A drone's winch lowers 40 kg on 20 m of rope, 2 mm thick, and needs a drum between two side plates whose inner faces are 122 mm apart. A rope guide moves 2 mm for each drum turn over a travel of 96 mm, and nothing on the drum may pass 75 mm from its axis; from mid-width, a gearbox of 80 mm reaches in from one plate and presents a flange at 2 mm with four M5 threads on a 17 mm radius, while a 12 mm steel axle comes from the other plate. The rope pulls with 392 N, three turns stay on for grip, the winch works in damp air, and 2,000 are needed a year.

The guide's travel sets the diameter. It allows 96 / 2 = 48 turns, so each must hold 20,000 / 48 = 417 mm of rope. A bed of 132 mm puts the rope's centre on 134 mm, or 421 mm a turn. The bed is 108 mm long, room for those turns and the three that stay.

The section is an H: a rim with a 4 mm web in the middle, open at both ends, so the gearbox fits inside. It die-casts in A380 from two sides, and then bed and flanges are turned. A plain rim would be 6 to 8 mm thick, and the bed would be cut about 4 mm deep into it, through the dense skin and into the middle of the wall, where pores gather. So the die has two side slides, which cast the groove and leave 0.5 mm on the bed to turn true; under the groove the cast rim is 3 to 4 mm thick. The flanges stand 3.5 mm above the bed, 1.5 mm over the rope.

A full layer wound under load squeezes the rim. At its thinnest, 2.5 mm, that gives 392 / (2 × 2.5) = 78 MPa, which the alloy carries. The torque of 26 N m reaches the gearbox through four screws, about 390 N each. A 20 mm boss grips the pressed axle, and the rope is knotted behind a 3 mm hole.

The part in build123d (millimetres):

```python
"""Drum."""

from functools import cache
from math import cos, radians, sin
from typing import NamedTuple
from build123d import *

PITCH = {2.5: 0.45, 3: 0.5, 4: 0.7, 5: 0.8, 6: 1, 8: 1.25, 12: 1.75}
TAP_DRILL = {2.5: 2.05, 3: 2.5, 4: 3.3, 5: 4.2, 6: 5, 8: 6.8, 12: 10.2}
CLEAR = {2.5: 2.9, 3: 3.4, 4: 4.5, 5: 5.5, 6: 6.6}
UP = (0, 0, 1)
DOWN = (0, 0, -1)
RIGHT = (1, 0, 0)
AHEAD = (0, -1, 0)
DRUM_D = 132
DRUM_HALF = 54
DRUM_FLANGE = 139
DRUM_BEARING = (12, 21, 5)
GEARBOX_FACE = 2
DRUM_SCREW_R = 17


class Bore(NamedTuple):
    """A machined hole: kind is drill, flat (flat-bottomed), ream or tap; depth is that of the full diameter or thread."""

    at: tuple
    along: tuple
    d: float
    depth: float
    kind: str = "drill"
    fine: float = 0  # the pitch of a fine thread

    @property
    def pilot(self):
        """Diameter and depth of the drill that opens it."""
        if self.fine:
            return self.d - self.fine, self.depth + 3 * self.fine
        return (TAP_DRILL[self.d], self.depth + 3 * PITCH[self.d]) if self.kind == "tap" else (self.d, self.depth)

    def seat(self, lift=0):
        """The place of a screw's head, so far above the mouth."""
        return facing(Vector(self.at) - Vector(self.along) * lift, -Vector(self.along))

    def exit(self, grip):
        """The place of a nut, so far behind the mouth."""
        return facing(Vector(self.at) + Vector(self.along) * grip, self.along)

    def moved(self, place):
        return self._replace(at=point(place, self.at), along=way(place, self.along))


def facing(at, z_dir, x_dir=None):
    return Plane(origin=at, z_dir=z_dir, x_dir=x_dir).location


def point(place, at=(0, 0, 0)):
    return tuple((place * Pos(*at)).position)


def way(place, direction=UP):
    return tuple((Vector(point(place, direction)) - place.position).normalized())


def polar(r, angle):
    return r * cos(radians(angle)), r * sin(radians(angle))


def drill(bores):
    """Cuts the bores from the part that is being built."""
    add([facing(bore.at, bore.along) * bore_room(bore._replace(at=(0, 0, 0), along=UP)) for bore in bores], mode=Mode.SUBTRACT)


@cache
def bore_room(bore):
    d, depth = bore.pilot
    tip = 0 if bore.kind in ("flat", "ream") else 0.3 * d
    mouth = [(bore.d / 2, 0), (bore.d / 2, bore.depth), (d / 2, bore.depth)] if bore.kind == "tap" else [(d / 2, 0)]
    return turned([(0, 0), *mouth, (d / 2, depth), (0, depth + tip)])


def outline(points, radius=0, on=Plane.XY):
    """A polygon with rounded corners, whichever way round it is given."""
    points = list(points)
    turn = sum(a[0] * b[1] - a[1] * b[0] for a, b in zip(points, points[1:] + points[:1]))
    with BuildSketch(on) as sketch:
        Polygon(*(points if turn > 0 else points[::-1]), align=None)
        if radius:
            fillet(sketch.vertices(), radius)
    return sketch.sketch


def turned(profile):
    """The solid of an (r, z) profile about Z."""
    with BuildPart() as body:
        revolve(outline(profile, on=Plane.XZ).faces(), Axis.Z)
    return body.part


def ring(outside, inside, z0, z1):
    return turned([(inside / 2, z0), (outside / 2, z0), (outside / 2, z1), (inside / 2, z1)])


DRUM_TAPS = [Bore((GEARBOX_FACE, *polar(DRUM_SCREW_R, 45 + 90 * k)), RIGHT, 5, 10, "tap") for k in range(4)]
DRUM_BORES = [Bore((0, 0, GEARBOX_FACE), DOWN, DRUM_BEARING[0] - 0.03, 24, "ream"),
              *[Bore((*tap.at[1:], GEARBOX_FACE), DOWN, CLEAR[5], 2 * GEARBOX_FACE + 0.5) for tap in DRUM_TAPS],
              Bore((0, DRUM_D / 2, DRUM_HALF - 2), AHEAD, 3, 4)]  # the rope is knotted behind this hole


@cache
def drum_casting():
    """Two side slides cast the groove and leave 0.5 mm on the bed to turn true."""
    r, bed, end = DRUM_FLANGE / 2 + 0.5, DRUM_D / 2 + 0.5, DRUM_HALF + 3
    half = [(bed, DRUM_HALF - 0.7), (r, DRUM_HALF - 0.5), (r, end), (DRUM_D / 2 - 2.5, end), (DRUM_D / 2 - 3.3, GEARBOX_FACE + 0.5), (DRUM_D / 2 - 3.8, GEARBOX_FACE)]
    return turned([(5, 0), (5.1, GEARBOX_FACE), *reversed(half), *[(u, -v) for u, v in half], (11, -GEARBOX_FACE), (10, -GEARBOX_FACE - 1), (9.2, -20), (5.5, -20)])


@cache
def make_drum():
    with BuildPart() as drum:
        add(drum_casting())
        Cylinder(DRUM_FLANGE / 2, 4 * DRUM_HALF, mode=Mode.INTERSECT)
        add(ring(DRUM_FLANGE + 2, DRUM_D, -DRUM_HALF, DRUM_HALF), mode=Mode.SUBTRACT)
        drill(DRUM_BORES)
    return drum.part


result = make_drum()
```
